In a coincidence rangefinder a half-silvered glass, 7 x 7 x 1 mm, stands upright at 45° to two crossing light paths, each of which must stay clear over 2.5 mm. Its holder must let a fine screw tilt it by 1.4° either way, to bring two images level, and must then keep the setting with no further tightening. From the centre of the coated face (x toward the second light path's source, y away from the user, z up, mm), the holder is fixed by two M1.6 screws at x 14.9 and 18.7, y −1.7, on a pad at z −4.1. The adjusting screw pushes up from below at (−1.2, −0.5), 0.26 mm either side of z −4.1. Two posts of 4.2 mm diameter, at x 9.5 and y −5.2 and 1.8, stand in between. Yearly need: 10,000.

Tilt without play suggests a spring in one piece with the holder, so it is phosphor bronze sheet, 0.6 mm thick, blanked, folded and blacked.

Two upright posts, 5.6 mm apart, take the glass's coated face, and a tongue carries its lower edge. Seen at 45°, the opening leaves (5.6 − 2 × 0.6) × cos 45° = 3.1 mm for both paths.

A leaf 8.6 mm long joins this fork to the screwed tab. It is 2.4 mm wide because only 2.8 mm lies between the two round posts. The leaf is formed 2.5° further down than it sits, which is about 0.47 mm at the adjusting screw. At 0.19 mm/N that presses it on the screw with 2.5 N, and with 1 to 4 N over the whole range. The screw therefore always has contact, and the setting needs no lock.

CAD program (FreeCAD, mm):

```python
"""Splitter bracket. About the middle of the splitter, which stands on the tongue against two posts. The leaf presses the tongue on the height screw."""

import FreeCAD as App
import Part
from FreeCAD import Vector
from math import sqrt

DEPTH = 12.8
BEAM_Y = 8.1
SPLITTER_H = 7
BRACKET_T, BRACKET_R, FORK_W, OPENING_W, TONGUE_L = 0.6, 1.2, 8, 5.6, 1.6
BRACKET_SOLE, LEAF_W, LEAF_L, TAB_W, TAB_L = 4.4, 2.4, 8.6, 4.2, 7.6
TAB_SCREW_SPAN = 3.8
TAB_HOLE = 1.7
MID = DEPTH / 2
BRACKET_Z, FOLD_R = -SPLITTER_H / 2 - BRACKET_T, BRACKET_R + BRACKET_T
TAB_AT = (BRACKET_SOLE + LEAF_L + TAB_L / 2, MID - BEAM_Y)
SIDES = (-1, 1)


def bracket_outline():
    """Sole, leaf and tab of the splitter bracket, from one end of its slanted fold round to the other."""
    fold_x, fold_y = (FOLD_R - FORK_W / 2) / sqrt(2), -(FOLD_R + FORK_W / 2) / sqrt(2)
    heel = BRACKET_SOLE - FORK_W / sqrt(2)
    x, y = TAB_AT
    flank = [(BRACKET_SOLE, LEAF_W), (x - TAB_L / 2, LEAF_W), (x - TAB_L / 2, TAB_W), (x + TAB_L / 2, TAB_W)]
    return [(fold_x, fold_y), (heel, -BRACKET_SOLE), (BRACKET_SOLE, -BRACKET_SOLE),
            *[(at, y + side * width / 2) for side in SIDES for at, width in flank[::-side]], (BRACKET_SOLE, -heel), (-fold_y, -fold_x)]


bend_z = BRACKET_Z + FOLD_R
left = -FORK_W / 2
outer_foot = Vector(left, -FOLD_R, BRACKET_Z)
outer_mid = Vector(left, -FOLD_R + FOLD_R / sqrt(2), bend_z - FOLD_R / sqrt(2))
outer_bend = Vector(left, 0, bend_z)
outer_top = Vector(left, 0, SPLITTER_H / 2)
inner_top = Vector(left, -BRACKET_T, SPLITTER_H / 2)
inner_bend = Vector(left, -BRACKET_T, bend_z)
inner_mid = Vector(left, -FOLD_R + BRACKET_R / sqrt(2), bend_z - BRACKET_R / sqrt(2))
inner_foot = Vector(left, -FOLD_R, BRACKET_Z + BRACKET_T)
profile = Part.Wire([
    Part.Arc(outer_foot, outer_mid, outer_bend).toShape(),
    Part.LineSegment(outer_bend, outer_top).toShape(),
    Part.LineSegment(outer_top, inner_top).toShape(),
    Part.LineSegment(inner_top, inner_bend).toShape(),
    Part.Arc(inner_bend, inner_mid, inner_foot).toShape(),
    Part.LineSegment(inner_foot, outer_foot).toShape(),
])
opening = Part.makeBox(OPENING_W, 2 * FOLD_R, 2 * SPLITTER_H, Vector(-OPENING_W / 2, -FOLD_R, -SPLITTER_H))
posts = Part.Face(profile).extrude(Vector(FORK_W, 0, 0)).cut(opening)

tongue_w = OPENING_W - 2 * BRACKET_T
tongue = Part.makeBox(tongue_w, TONGUE_L + FOLD_R, BRACKET_T, Vector(-tongue_w / 2, -FOLD_R, BRACKET_Z))

outline = [Vector(x, y, BRACKET_Z) for x, y in bracket_outline()]
sole = Part.Face(Part.makePolygon(outline + outline[:1])).extrude(Vector(0, 0, BRACKET_T))
for side in SIDES:
    at = Vector(TAB_AT[0] + side * TAB_SCREW_SPAN / 2, TAB_AT[1], BRACKET_Z)
    sole = sole.cut(Part.makeCylinder(TAB_HOLE / 2, BRACKET_T, at))

fork = posts.fuse(tongue)
fork.rotate(Vector(0, 0, 0), Vector(0, 0, 1), 45)

result = sole.fuse(fork).removeSplitter()
Part.show(result)
```
